Design the middle housing of a servo motor, the body that holds the stator between two end brackets 140 mm apart. Datum: its front end and the shaft's axis.

The front bracket enters with a 75 mm spigot, the rear one with a 76 mm spigot, each 4.5 mm long with an O-ring. Each is pulled on by four M4 screws, which reach up to 12 mm in; the brackets take their hole pattern from you. The stator is a steel stack of 76.09 ±0.045 mm diameter and 73.5 mm length that starts 14.5 mm from the front. It has a notch in its back, 3.1 mm wide, to fix its angle. It must not turn under 5.7 N m, also with the body near 100 °C.

Four M6 flange bolts stand ahead of you on a 100 mm circle, on the diagonals, and are tightened from behind with a straight key. Sideways you have 50 mm from the axis, but only 42 mm on the side that the notch faces, where a cable box and its glands stand beside your last 35 mm. Yearly need: 5,000.

The section is the same from end to end, so I extrude it in 6063-T6, saw it and bore it in one chucking. A casting would need draft: 1° over 140 mm is 2.4 mm a side.

It is 84 mm square with stepped corners. The diagonal flats lie 40.7 mm from the axis, 9.3 mm from the M6 bolts' centres, so a key passes the whole length. The wall is 2.7 mm there and 4 mm at the sides. The M4 holes sit in the thicker ribs at (38, 21) mm and its quarter turns, run through as part of the section, and are tapped 14 mm deep at both ends.

The bore is 75 mm for the first 14.5 mm and 76 mm behind, and that step stops the stack. With JS7 the stack is at least 0.03 mm tight, but aluminium outgrows steel and the grip is gone after about 36 K. Epoxy therefore bonds it, and a reamed side hole takes a 3 mm dowel into the notch.

The part in build123d (millimetres):

```python
"""Frame. z = 0 is its front end; sizes named _AT count from the front flange's mounting face, FLANGE_T ahead of it."""

import math
from build123d import *

M4 = 4
M4_CORE = 3.3
DOWEL_SEAT = 2.98
FLANGE_T = 7.5
BODY, RIB_W, OCTAGON_SIDE, EDGE_R = 84, 50, 31, 1.2
FRAME_L = 140
PORT = (38, 21)  # a screw port in one edge of each rib, tapped at both ends
FRONT_REGISTER_D, STATOR_D = 75, 76
PORT_THREAD = 14
STATOR_DOWEL_AT, STATOR_DOWEL_L = 85, 6  # stands in a notch of the stack: clocks the stator
STACK_AT = 22


def turned(point, angle):
    c, s = math.cos(math.radians(angle)), math.sin(math.radians(angle))
    return (point[0] * c - point[1] * s, point[0] * s + point[1] * c)


def around(point, count, start=0):
    return [turned(point, start + 360 * k / count) for k in range(count)]


PORTS = around(PORT, 4)


def lathe(points):
    """The solid that a half section of (radius, z) points gives about z."""
    with BuildPart() as part:
        with BuildSketch(Plane.XZ):
            Polygon(*points, align=None)
        revolve(axis=Axis.Z)
    return part.part


def frame_corners():
    half, rib = BODY / 2, RIB_W / 2
    step = half + OCTAGON_SIDE / 2 - rib
    return [turned(p, a) for a in range(0, 360, 90) for p in [(half, -rib), (half, rib), (step, rib), (rib, step)]]


def rounded_outline(corners, radius):
    with BuildSketch() as outline:
        Polygon(*corners, align=None)
        fillet(outline.vertices(), radius)
    return outline.sketch


def frame_bore():
    """Half section of the frame's bore, front to rear: register, the stator's shoulder, stator seat."""
    front, rear, shoulder = FRONT_REGISTER_D / 2, STATOR_D / 2, STACK_AT - FLANGE_T
    return [(front + 0.4, 0), (front, 1), (front, shoulder), (rear, shoulder), (rear, FRAME_L - 1), (rear + 0.4, FRAME_L)]


with BuildPart() as frame:
    extrude(rounded_outline(frame_corners(), EDGE_R), FRAME_L)
    add(lathe([(0, 0), *frame_bore(), (0, FRAME_L)]), mode=Mode.SUBTRACT)
    with Locations(*PORTS):
        Hole(M4_CORE / 2)
    with Locations(*[(*p, end) for p in PORTS for end in (0, FRAME_L)]):
        Cylinder(M4 / 2, 2 * PORT_THREAD, mode=Mode.SUBTRACT)
    with Locations(Plane.YZ.offset(BODY / 2) * Pos(0, STATOR_DOWEL_AT - FLANGE_T)):
        Hole(DOWEL_SEAT / 2, STATOR_DOWEL_L)

result = frame.part
```
